- Housing of a small pneumatic gripper; 1,500 a year. Datum: top face and piston axis.
- Mounting plates, top and back: four M2.5 on 19.05 × 9.525 mm, two 2 mm dowels midway, 19.05 apart. Also two M2 screws through from the front, 19.05 apart.
- Piston for a 14.3 bore; lowest face 10.37 deep.
- Cap flange 15.7 × 0.4, top 1.34 deep, under a 5/8 in spiral ring (groove 16.54).
- Shaft 4.94, O-ring 5 × 1.
- Two sliding T-jaws: head 13.4 × 9.5, top 13.71 deep; stem 8; finger faces ±16 from the axis.
- Plate 6.4 × 20.8 × 2.5, wings 13 × 8.28, flush underneath; two M1.6 screws 16.6 apart.
- M3 air fittings, 3 mm studs; M3 breather into the jaw guide; M2-plugged spare ports; two 2 mm switches, adjustable in height.
- 7 bar; up to 6.7 N·m tilts one jaw.

Cylinder, jaw guide and mountings all sit in one block, so I mill it from 7075-T6 bar. Bore, cap recess and shaft hole are finished in one chucking on the lathe to share an axis. Hard anodising protects the guide and the bore.

The air ports set the depth. A 3 mm stud needs a flat hole 3.9 deep, and a 22.8 mm body has 4.25 in front of the bore, so 0.35 is left. The width is 30, which leaves each finger face 1 mm proud.

The T-slot runs right through, 0.04 wider than the jaw heads on each side, with a 0.4 lead-in at the left mouth. The floor between bore and guide is 3.3 thick and holds the shaft seal, with a 1.5 land below it.

Air lifts the cap with 112 N. The ring groove bears this on 16.8 mm², 7 N/mm². The thin spot is the 0.25 wall between that groove and the top dowel holes. Two keyhole slots run the full height of the front for the switches.

The part in CadQuery (millimetres):

```python
"""Body. X: jaw travel, Y: front to back, Z: up the piston axis. The top face is z = 26.45; z = 0 is the underside of the jaw stems."""

import math
import cadquery as cq

BORE = 14.3
JAW_TRAVEL = 1.2  # each jaw; 2.4 in all
LOST_MOTION = 0.05  # of each jaw, in the play of its plated ramps
RAMP = 25  # ramps to the piston's axis: 107 N when closing on 32 mm fingers, with friction of 0.1 on ramps, sides and guides
SLOPE = math.tan(math.radians(RAMP))
PISTON_TRAVEL = (JAW_TRAVEL + LOST_MOTION) / SLOPE
EDGE = 0.15  # broken edge of turned pieces
PITCH = {1.4: 0.3, 1.6: 0.35, 2: 0.4, 2.5: 0.45, 3: 0.5, 4: 0.5}  # M4 is the fine thread
POINT = 140  # drill point
REAM_STOCK = 0.15  # on the diameter
REAM_SHORT = 0.6  # a reamer stops this far above the drill's cone
WIDTH, HEIGHT = 30, 25.75
DEPTH = 22.8
BASE = 0.7  # the jaw stems stand this far below the body
TOP = BASE + HEIGHT
FRONT, BACK = -DEPTH / 2, DEPTH / 2
CORNER, CORNER_WIDE, CORNER_WIDE_H = 0.35, 1.4, 4.65
HEAD_W, HEAD_H, STEM_W = 13.4, 9.5, 8
GUIDE_PLAY = 0.04  # a side; anodising and plating leave 0.02
GUIDE_LEAD = 0.4  # at the left end, where the jaws go in
SHIELD_GAP = 0.2  # between the stem and the neck, and over the bridge plate's wings
GUIDE_W, NECK_W, LIP_H = HEAD_W + 2 * GUIDE_PLAY, STEM_W + 2 * SHIELD_GAP, 2.5
GUIDE_FLOOR = BASE + LIP_H
GUIDE_ROOF = GUIDE_FLOOR + HEAD_H + 2 * GUIDE_PLAY
RECESS_D, RECESS_EDGE = 15.88, 0.15
RING_T = 0.64
RING_GROOVE_D, RING_GROOVE_W = 16.54, 0.85  # the ring's own groove, 0.651 x 0.030 to 0.033 in when anodised; it bears 7 N/mm2 at 7 bar
RING_LIP = 0.5  # above the groove
RING_PLAY = 0.2  # under the lip; room for the thickest ring when cap and body are anodised
CAP_TOP = TOP - RING_LIP - RING_PLAY - RING_T
CAP_FLANGE_T = 0.4
CAP_SEAT = CAP_TOP - CAP_FLANGE_T
BORE_LEAD, LEAD_ANGLE = 0.35, 30  # lead-in for O-rings
CAP_LAND = 0.4
CAP_NECK = 0.3  # keeps the seal below the bore's lead-in when the air lifts the cap
CAP_GROOVE_W = 1.3
CAP_H = CAP_FLANGE_T + CAP_NECK + CAP_GROOVE_W + CAP_LAND
PISTON_LAND = 0.6
PISTON_GAP = 0.25
PISTON_GROOVE_W = 1.9
BOSS_H = 0.3
CROWN_H = 0.3
PISTON_H = BOSS_H + 2 * PISTON_LAND + PISTON_GROOVE_W + CROWN_H
PISTON_Z = CAP_TOP - CAP_H - PISTON_GAP - PISTON_H
BORE_FLOOR = PISTON_Z - PISTON_TRAVEL
SHAFT_HOLE_D = 5
SHAFT_GROOVE_D, SHAFT_GROOVE_W = 6.7, 1.3
SHAFT_LIP = 0.5  # above the groove; the long land below it takes the wedge's side load
SHAFT_GROOVE_Z = BORE_FLOOR - SHAFT_LIP - SHAFT_GROOVE_W / 2
PLATE_W = 6.4
PLATE_L = 20.8
PLATE_R = 1.6
PLATE_PLAY = 0.06
WING_SPAN = 13
WING_W = NECK_W - 2 * PLATE_PLAY
PLATE_SCREW = 1.6
PLATE_SCREW_Y = 8.3
PLATE_THREAD_L = 3.8
MOUNT_PITCH = (19.05, 9.525)
MOUNT, DOWEL = 2.5, 2  # dowel holes are H7, slip fits for ISO 2338 h8 pins
MOUNT_THREAD_L, DOWEL_L = 3.6, 3.4
THROUGH_Z = TOP - 6.35
THROUGH_D, SINK_H = 2.2, 2.2  # ISO 273 fine, for ISO 4762 M2 screws from the front
SINK_D = 4.3  # DIN 74 counterbore, 0.4 over so that a knurled head goes in
BACK_Z, BACK_THREAD_L, BACK_DOWEL_L = TOP - 14.7, 3.5, 3  # the pattern again on the back, below the through holes
PORT = 3  # for M3 x 0.5 tube fittings: a stud 3 long seats on its own gasket, over 1 clear of the floor
PORT_THREAD_L, PORT_L = 3.15, 3.9  # cut with a bottoming tap
PORT_X, OPEN_PORT_Z, CLOSE_PORT_Z = 1, TOP - 3.3, TOP - 9.95
SPARE = 2
SPARE_THREAD_L = 2.75
SPARE_X, SPARE_Y = 5.7, 8.5
DUCT_D = 1  # drillings into the bore
OPEN_DUCT_Z = OPEN_PORT_Z - 0.7  # below the cap's seal
CLOSE_DUCT_Z = CLOSE_PORT_Z - 0.2  # below the piston's seal
DUCT_FRONT_L, DUCT_BACK_L, SPARE_BACK_L = 4.85, 8.25, 3.75
PURGE_X, PURGE_Z = 11, BASE + 10.3
KEY_X, KEY_Y, KEY_D = 5.4, FRONT + 1.75, 2.1
KEY_NECK, KEY_MOUTH = 1.5, 3.2
KEY_FOOT_W, KEY_FOOT_H = 2.4, 2.4
SIDES = (-1, 1)
TOP_SCREWS = [(i * MOUNT_PITCH[0] / 2, j * MOUNT_PITCH[1] / 2) for i in SIDES for j in SIDES]
TOP_DOWELS = [(i * MOUNT_PITCH[0] / 2, 0) for i in SIDES]
TOP_PORTS = [(i * SPARE_X, SPARE_Y) for i in SIDES]
PLATE_SCREWS = [(0, j * PLATE_SCREW_Y) for j in SIDES]
THROUGH_HOLES = [(i * MOUNT_PITCH[0] / 2, THROUGH_Z) for i in SIDES]  # x, z from here on
BACK_DOWELS = [(x, BACK_Z + y) for x, y in TOP_DOWELS]
BACK_SCREWS = [(x, BACK_Z + y) for x, y in TOP_SCREWS]
FRONT_PORTS = [(-PORT_X, OPEN_PORT_Z), (PORT_X, CLOSE_PORT_Z)]
FRONT_DUCTS = [(-PORT_X, OPEN_DUCT_Z), (PORT_X, CLOSE_DUCT_Z)]
BACK_PORTS = [(-SPARE_X, OPEN_DUCT_Z), (SPARE_X, CLOSE_DUCT_Z)]


def core(size):
    """Tap drill."""
    return size - PITCH[size]


def core_depth(size, thread):
    """Depth of the tap drill under a blind thread."""
    return thread + 1.6 * PITCH[size]


def cone(d):
    """Height of a drill's point."""
    return d / 2 / math.tan(math.radians(POINT / 2))


def turned(profile):
    """Solid of revolution about Z from (radius, z) corners."""
    return cq.Workplane("XZ").polyline(profile).close().revolve(360, (0, 0, 0), (0, 1, 0))


def drilled(d, depth):
    """What a drill takes out below z = 0."""
    return turned([(0, 0), (0, -depth - cone(d)), (d / 2, -depth), (d / 2, 0)])


def stepped(d, depth, pilot, pilot_depth):
    return turned([(0, 0), (0, -pilot_depth - cone(pilot)), (pilot / 2, -pilot_depth), (pilot / 2, -depth), (d / 2, -depth), (d / 2, 0)])


def tapped(size, thread, depth=None):
    return stepped(size, thread, core(size), depth or core_depth(size, thread))


def reamed(d, depth):
    return stepped(d, depth, d - REAM_STOCK, depth + REAM_SHORT)


def on_top(points):
    return [cq.Location((x, y, TOP)) for x, y in points]


def on_front(points):
    return [cq.Location((x, FRONT, z), (1, 0, 0), 90) for x, z in points]


def on_back(points):
    return [cq.Location((x, BACK, z), (1, 0, 0), -90) for x, z in points]


def cylinder_profile():
    """Radius, z of the cap recess, the bore and the shaft hole, from the top down."""
    recess, groove, bore, hole, gland = (d / 2 for d in (RECESS_D, RING_GROOVE_D, BORE, SHAFT_HOLE_D, SHAFT_GROOVE_D))
    ring_top, ring_low = TOP - RING_LIP, TOP - RING_LIP - RING_GROOVE_W
    gland_top, gland_low = SHAFT_GROOVE_Z + SHAFT_GROOVE_W / 2, SHAFT_GROOVE_Z - SHAFT_GROOVE_W / 2
    return [(recess + RECESS_EDGE, TOP), (recess, TOP - RECESS_EDGE), (recess, ring_top), (groove, ring_top), (groove, ring_low), (recess, ring_low), (recess, CAP_SEAT),
            (bore + BORE_LEAD * math.tan(math.radians(LEAD_ANGLE)), CAP_SEAT), (bore, CAP_SEAT - BORE_LEAD), (bore, BORE_FLOOR),
            (hole + EDGE, BORE_FLOOR), (hole, BORE_FLOOR - EDGE), (hole, gland_top), (gland, gland_top), (gland, gland_low), (hole, gland_low), (hole, GUIDE_ROOF)]


def outline(cut):
    return cq.Sketch().rect(WIDTH, DEPTH).vertices().chamfer(cut)


def level(z):
    return cq.Workplane("XY", origin=(0, 0, z))


wide_low = TOP - CORNER_WIDE_H
run_out = (CORNER_WIDE - CORNER) * math.cos(math.radians(45))
flare = (KEY_MOUTH - KEY_NECK) / 2
lower, upper = outline(CORNER), outline(CORNER_WIDE)
seat = (
    level(BASE)
    .rect(PLATE_W + 2 * PLATE_PLAY, PLATE_L + 2 * PLATE_PLAY)
    .extrude(LIP_H)
    .edges("|Z")
    .fillet(PLATE_R + PLATE_PLAY)
    .union(level(BASE).rect(WING_SPAN + 2 * PLATE_PLAY, WING_W + 2 * PLATE_PLAY).extrude(LIP_H))
    .edges("|Z")
    .filter(lambda edge: abs(edge.Center().x) < PLATE_W and abs(edge.Center().y) < WING_W)
    .fillet(PLATE_R - PLATE_PLAY)
)
cylinder = turned([(0, TOP), (0, GUIDE_ROOF), *cylinder_profile()[::-1]])
holes = [
    (on_top(TOP_SCREWS), tapped(MOUNT, MOUNT_THREAD_L)),
    (on_top(TOP_DOWELS), reamed(DOWEL, DOWEL_L)),
    *[(on_top([port]), tapped(SPARE, SPARE_THREAD_L, TOP - z)) for port, (_, z) in zip(TOP_PORTS, BACK_PORTS)],
    (on_front(FRONT_DUCTS), drilled(DUCT_D, DUCT_FRONT_L)),
    (on_front(THROUGH_HOLES), stepped(SINK_D, SINK_H, THROUGH_D, DEPTH)),
    (on_back(BACK_DOWELS), reamed(DOWEL, BACK_DOWEL_L)),
    (on_back(BACK_PORTS), tapped(SPARE, SPARE_THREAD_L, SPARE_BACK_L)),
    (on_back(BACK_PORTS), drilled(DUCT_D, DUCT_BACK_L)),
    ([cq.Location((x, y, GUIDE_FLOOR), (1, 0, 0), 180) for x, y in PLATE_SCREWS], tapped(PLATE_SCREW, PLATE_THREAD_L)),
]

# Block, with corner chamfers that widen toward the top
body = (
    level(BASE)
    .placeSketch(lower)
    .extrude(wide_low - run_out - BASE)
    .union(level(wide_low - run_out).placeSketch(lower, upper.moved(cq.Location((0, 0, run_out)))).loft(ruled=True))
    .union(level(wide_low).placeSketch(upper).extrude(CORNER_WIDE_H))
)
# T-slot for the jaws
slot = (
    level(GUIDE_FLOOR)
    .rect(WIDTH, GUIDE_W)
    .extrude(GUIDE_ROOF - GUIDE_FLOOR)
    .union(level(BASE).rect(WIDTH, NECK_W).extrude(LIP_H))
)
body = body.cut(slot)
# Lead-in round its left mouth
body = (
    body.faces("<X")
    .edges()
    .filter(lambda edge: abs(edge.Center().y) < GUIDE_W / 2 + GUIDE_LEAD and edge.Center().z < TOP - CORNER_WIDE_H)
    .chamfer(GUIDE_LEAD)
)
# Seat of the bridge plate
body = body.cut(seat).cut(cylinder)
# Keyhole slots for the switches, with a flared mouth and a wider foot
keyholes = (
    cq.Sketch()
    .push([(i * KEY_X, KEY_Y) for i in SIDES])
    .circle(KEY_D / 2)
    .push([(i * KEY_X, (KEY_Y + FRONT) / 2) for i in SIDES])
    .rect(KEY_NECK, KEY_Y - FRONT)
    .push([(i * KEY_X, FRONT + flare / 2) for i in SIDES])
    .trapezoid(KEY_MOUTH, flare, 45)
    .clean()
)
feet = (
    level(BASE)
    .pushPoints([(i * KEY_X, FRONT) for i in SIDES])
    .slot2D(2 * (KEY_Y - FRONT) + KEY_FOOT_W, KEY_FOOT_W, 90)
    .extrude(KEY_FOOT_H)
)
body = body.cut(level(BASE).placeSketch(keyholes).extrude(HEIGHT)).cut(feet)
# Front: flat-bottomed air ports, purge port
front = cq.Workplane("XZ", origin=(0, FRONT, 0))
body = (
    body.cut(front.pushPoints(FRONT_PORTS).circle(PORT / 2).extrude(-PORT_THREAD_L))
    .cut(cq.Workplane("XZ", origin=(0, FRONT, 0)).pushPoints(FRONT_PORTS).circle(core(PORT) / 2).extrude(-PORT_L))
    .cut(cq.Workplane("XZ", origin=(0, FRONT, 0)).center(PURGE_X, PURGE_Z).circle(PORT / 2).extrude(-(DEPTH - GUIDE_W) / 2))
)
# Back: flat-bottomed threads, the lower ones in the wall of the T-slot
body = (
    body.cut(cq.Workplane("XZ", origin=(0, BACK, 0)).pushPoints(BACK_SCREWS).circle(MOUNT / 2).extrude(BACK_THREAD_L))
    .cut(cq.Workplane("XZ", origin=(0, BACK, 0)).pushPoints(BACK_SCREWS).circle(core(MOUNT) / 2).extrude(core_depth(MOUNT, BACK_THREAD_L)))
)
for places, hole in holes:
    for place in places:
        body = body.cut(cq.Workplane(obj=hole.val().moved(place)))

result = body
```
